We need the sliding carrier for a gripper's magnets. Take the top of the lower stop ring as zero, with heights upward.

The carrier travels 10 mm. Its rim lands on the ring, which is 16.6 mm inside and 20.7 mm outside. The cylinder roof is at 20. The greased aluminium bore is 20 mm from 6.4 up; a steel guide bore of 20.05 mm covers 0.1 to 4. Lifting air enters through an all-round slit at 4.8 to 5.1 and must reach the underside when the carrier is down.

It holds four magnet quadrants, together 16 mm across and 4 mm thick, under a steel disc 15.8 × 2 mm. Lowered, the magnets reach 1.8 below zero. On top it takes a rubber cushion, 12 × 1 mm, that meets the roof. The seal is a 17 × 1.5 O-ring, which must stay in the aluminium bore.

Worst standing load is 240 N downward; landings are at 2 m/s, oil present. 1,000 a year.

Bearing-grade PET slides on greased metal and takes epoxy, so one turned piece is both bearing and magnet holder. At 19.9 mm it has 0.1 mm of play in the aluminium bore.

The height is 9.6 mm: 20 less the 10 mm stroke and 0.4 mm of cushion standing proud of its recess. The pocket, 16.2 mm across and 4.4 mm deep, leaves 0.2 mm behind the disc for glue to take up tolerances. A 16.8 mm groove at its end lets the epoxy lock.

The seal groove runs from 6.4 to 8.4, so the lowered O-ring stays inside the aluminium bore. Its 17.5 mm floor gives about 16 % squeeze.

Two flats, 19 mm apart and 5.2 mm high, just reach past the air slit. A slot 1.5 mm wide and 0.6 mm deep takes the air on under the rim. That leaves 77 mm² to land on, or 3.1 MPa at 240 N.

CAD program (CadQuery, mm):

```python
"""Piston. A cup of bearing plastic, open downward, for the backing disc and the magnets. Its rim lands on the buffer."""

import cadquery as cq

edge = 0.2
lead_in = 0.3
lip_flex = 1
facing_t = 1.2
nose_clear = 0.3
floor_t = 0.5
stroke = 10
nose_z = lip_flex + nose_clear
floor_z = nose_z + floor_t
lid_z = lip_flex + facing_t
buffer_t = 1
buffer_seat_t = 0.8
magnet_clear = 0.4  # over the floor, set by a gauge ring while the glue cures
buffer_z = lid_z + buffer_seat_t
bore_d = 20
piston_d, piston_h, piston_lead_in = bore_d - 0.1, 9.6, 0.5
magnet_d = 16
magnet_t = 4
glue_line, glue_bed = 0.1, 0.2  # the bed behind the backing disc takes up the stack's tolerances
glue_key_d, glue_key_w = 16.8, 1.5  # a groove in which the epoxy locks
backing_t = 2
air_flat_af, air_flat_h, air_slot_w, air_slot_depth = 19, 5.2, 1.5, 0.6  # lead air under the lowered piston
piston_groove_d, piston_groove_w, piston_groove_at = 17.5, 2, 7.4  # squeezes the seal by 16 %
cushion_d, cushion_t, cushion_proud = 12, 1, 0.4
cushion_seat_d = cushion_d + 0.5
magnet_z = floor_z + magnet_clear + stroke
piston_z = buffer_z + buffer_t + stroke
pocket_d = magnet_d + 2 * glue_line
pocket_depth = magnet_z + magnet_t + backing_t + glue_bed - piston_z
piston_outline = [
    (piston_d / 2 - edge, 0),
    (piston_d / 2, piston_lead_in),
    (piston_d / 2, piston_h - lead_in),
    (piston_d / 2 - lead_in, piston_h),
]
pocket_outline = [
    (pocket_d / 2 + edge, 0),
    (pocket_d / 2, lead_in),
    (pocket_d / 2, pocket_depth),
]


def half_section(corners):
    """A closed outline in the XZ plane."""
    return cq.Workplane("XZ").polyline(corners).close()


def band(inner_d, outer_d, z, width):
    """The section of a groove."""
    return half_section([(inner_d / 2, z), (outer_d / 2, z), (outer_d / 2, z + width), (inner_d / 2, z + width)])


piston = (
    half_section([*piston_outline, (0, piston_h), (0, pocket_depth), *reversed(pocket_outline)])
    .revolve(360, (0, 0, 0), (0, 1, 0))
    .cut(band(magnet_d, glue_key_d, pocket_depth - glue_key_w, glue_key_w).revolve(360, (0, 0, 0), (0, 1, 0)))
    .cut(
        band(piston_groove_d, bore_d, piston_groove_at - piston_groove_w / 2, piston_groove_w)
        .revolve(360, (0, 0, 0), (0, 1, 0))
    )
    .cut(
        cq.Workplane("XY", origin=(0, 0, piston_h))
        .circle(cushion_seat_d / 2)
        .extrude(-(cushion_t - cushion_proud))
    )
)

# Air runs down two flats and in through the slot
air_flats = (
    cq.Workplane("XY")
    .rarray(bore_d, 1, 2, 1)
    .rect(bore_d - air_flat_af, bore_d)
    .extrude(air_flat_h)
)
air_slot = cq.Workplane("XY").rect(bore_d, air_slot_w).extrude(air_slot_depth)
piston = piston.cut(air_flats).cut(air_slot)

result = piston
```
